Please design the disc that customers' tools bolt to on a 180 kg palletizing robot.

Datum: the joint face of the gearbox carrier above, with angles from the zero mark.

- Carrier: 150 mm outside; ten M8 threads on a 125 mm circle every 30° from 45°, except at 195°, where oil drains; a 10 mm dowel at 15° stands out 10 mm. An O-ring in the carrier's face, 16 mm across, seals round the drain. The gearbox's shaft seal starts 7 mm above the datum.
- A guard tube's collar, 88 mm across and 4 mm thick, lies under the carrier. Its 58 mm bore stays open.
- Tools: 80 mm H7 pilot, twelve M12 on the same 125 mm circle from 0°, 10 mm pin at 15° entering 10 mm.
- A sprung gauge pin points inward at 0°, 1 mm above the datum, its tip at radius 81.

The tool face may lie up to 25 mm below the datum, and the flange turns inside a 182 mm ring. Peak torque is 1,200 N m. It gets hosed. 1,000 a year.

Both screw patterns share one 125 mm circle, so the holes stand only 16.3 mm apart. That leaves 2.8 mm between an M12 thread and an M8 counterbore. I therefore turn the flange from tempered 42CrMo4 hollow bar, then drill, tap and ream it and mill the vee.

It is 160 mm across and 22 mm thick between the joint faces, which gives the M12 threads 1.8 diameters. A 5 mm rim centres the carrier and carries a 2 mm vee for the gauge pin.

The M8 heads sink 9 mm into the tool face. At 25 kN each, ten screws hold 10 × 25 × 0.15 × 62.5 = 2,300 N m by friction.

Tool pin and carrier dowel share one hole. It measures 10 mm from below and 10.2 mm over the upper 11 mm, since the rim already centres the carrier. The drain plug is sunk 9 mm, clear of the tool.

Blackening alone won't keep this steel from rusting when hosed, so the finished flange is plated all over with 25 µm of electroless nickel. That takes 0.05 mm off the diameters of pilot, rim and pin hole, and 0.1 mm off the threads' pitch diameters. They are cut larger by as much, and all sizes here are those after plating.

CAD program (FreeCAD, mm):

```python
"""Tool flange. z = 0 is the tool face and Z points up to the carrier, whose joint face, the brief's datum, lies at z = 22. Angles run counterclockwise seen from above. Sizes are those after plating with 0.025 mm of electroless nickel."""

import math
import FreeCAD as App
import Part
from FreeCAD import Vector

LEAD_IN = 1
CLEARANCE = {3: 3.4, 4: 4.5, 5: 5.5, 6: 6.6, 8: 9, 10: 11, 12: 13.5, 16: 17.5, 24: 26}
COUNTERBORE = {5: 10, 6: 11, 8: 15, 10: 18, 12: 20, 16: 26}
DOWEL_HOLE = 10.2
DOWEL_OUT = 10
DRILL_POINT = 140
NOTCH_DEPTH = 2
FINE_THREAD = 8

CARRIER_PILOT = 5
# Two-stage cycloidal reducer
RV6 = {"carrier": 150, "bore": 62, "screw": 8, "circle": 125,
       "screw_angles": [a for a in range(45, 360, 30) if a != 195], "oil_angles": (195,), "dowel": (62.5, 15)}
GUARD_COLLAR = 4
FLANGE_D, FLANGE_T, TOOL_SCREWS, TOOL_PILOT, TOOL_PIN, WRIST_BORE = 160, 22, (12, 12, 125), (80, 8), (15, 10), 58
DRAIN_SEAT = 9  # the gearbox's drain plug is sunk in the flange
CENTRE = [Vector(0, 0, 0)]


def polar(radius, angle):
    return Vector(radius * math.cos(math.radians(angle)), radius * math.sin(math.radians(angle)), 0)


def ring(screws, start=0.5):
    """Places of (count, thread, circle); the first stands start pitches from X."""
    count, _, circle = screws
    return [polar(circle / 2, (k + start) * 360 / count) for k in range(count)]


def carrier_holes(r):
    return [polar(r["circle"] / 2, a) for a in r["screw_angles"]]


def oil_holes(r):
    return [polar(r["circle"] / 2, a) for a in r["oil_angles"]]


def carrier_dowel(r):
    return [polar(*r["dowel"])]


def carrier_ring(r):
    """Bore of the O-ring in the carrier's face."""
    return max(r["bore"] + 12, 60)


def collar_recess(r):
    """Room for a guard tube's collar, which that O-ring seals on."""
    return carrier_ring(r) + 15


def bore(d, z0, z1, at=CENTRE):
    return [Part.makeCylinder(d / 2, abs(z1 - z0), place + Vector(0, 0, z0), Vector(0, 0, math.copysign(1, z1 - z0)))
            for place in at]


def seat(d, mouth, floor):
    """A bore with a lead-in at its mouth."""
    way = math.copysign(LEAD_IN, floor - mouth)
    lead_in = Part.makeCone(d / 2 + LEAD_IN, d / 2, LEAD_IN, Vector(0, 0, mouth), Vector(0, 0, way))
    return [lead_in] + bore(d, mouth + way, floor)


def point_of(d):
    return d / 2 / math.tan(math.radians(DRILL_POINT / 2))


def drilled(d, mouth, depth, at=CENTRE):
    """A blind hole; depth is signed."""
    way = Vector(0, 0, math.copysign(1, depth))
    points = [Part.makeCone(d / 2, 0, point_of(d), place + Vector(0, 0, mouth + depth), way) for place in at]
    return bore(d, mouth, mouth + depth, at) + points


def counterbored(thread, mouth, head, end, at=CENTRE):
    return bore(COUNTERBORE[thread], mouth, head, at) + bore(CLEARANCE[thread], head, end, at)


def zeroing_notch(x, start, end):
    """A 90 degree vee along Z, in a face that looks along X."""
    vee = Part.makePolygon([
        Vector(x - NOTCH_DEPTH, 0, start),
        Vector(x + 1, -NOTCH_DEPTH - 1, start),
        Vector(x + 1, NOTCH_DEPTH + 1, start),
        Vector(x - NOTCH_DEPTH, 0, start),
    ])
    return [Part.Face(vee).extrude(Vector(0, 0, end - start))]


TOOL_PIN_AT = polar(TOOL_SCREWS[2] / 2, TOOL_PIN[0])

top = FLANGE_T + CARRIER_PILOT
flange = Part.makeCone(FLANGE_D / 2 - LEAD_IN, FLANGE_D / 2, LEAD_IN)
flange = flange.fuse(Part.makeCylinder(FLANGE_D / 2, top - LEAD_IN, Vector(0, 0, LEAD_IN)))

cuts = bore(WRIST_BORE, 0, top)
cuts += seat(TOOL_PILOT[0], 0, TOOL_PILOT[1])
cuts += seat(RV6["carrier"], top, FLANGE_T)
cuts += bore(collar_recess(RV6), FLANGE_T, FLANGE_T - GUARD_COLLAR)
cuts += bore(TOOL_SCREWS[1], 0, FLANGE_T, ring(TOOL_SCREWS, start=0))
cuts += counterbored(RV6["screw"], 0, RV6["screw"] + 1, FLANGE_T, carrier_holes(RV6))
cuts += bore(TOOL_PIN[1], 0, FLANGE_T, [TOOL_PIN_AT])
cuts += drilled(DOWEL_HOLE, FLANGE_T, -DOWEL_OUT - 1, carrier_dowel(RV6))  # the same hole, opened from above for the carrier's dowel
cuts += bore(COUNTERBORE[FINE_THREAD], 0, DRAIN_SEAT, oil_holes(RV6))
cuts += bore(FINE_THREAD, DRAIN_SEAT, FLANGE_T, oil_holes(RV6))
cuts += zeroing_notch(FLANGE_D / 2, 0, top)

result = flange.cut(cuts).removeSplitter()
Part.show(result)
```
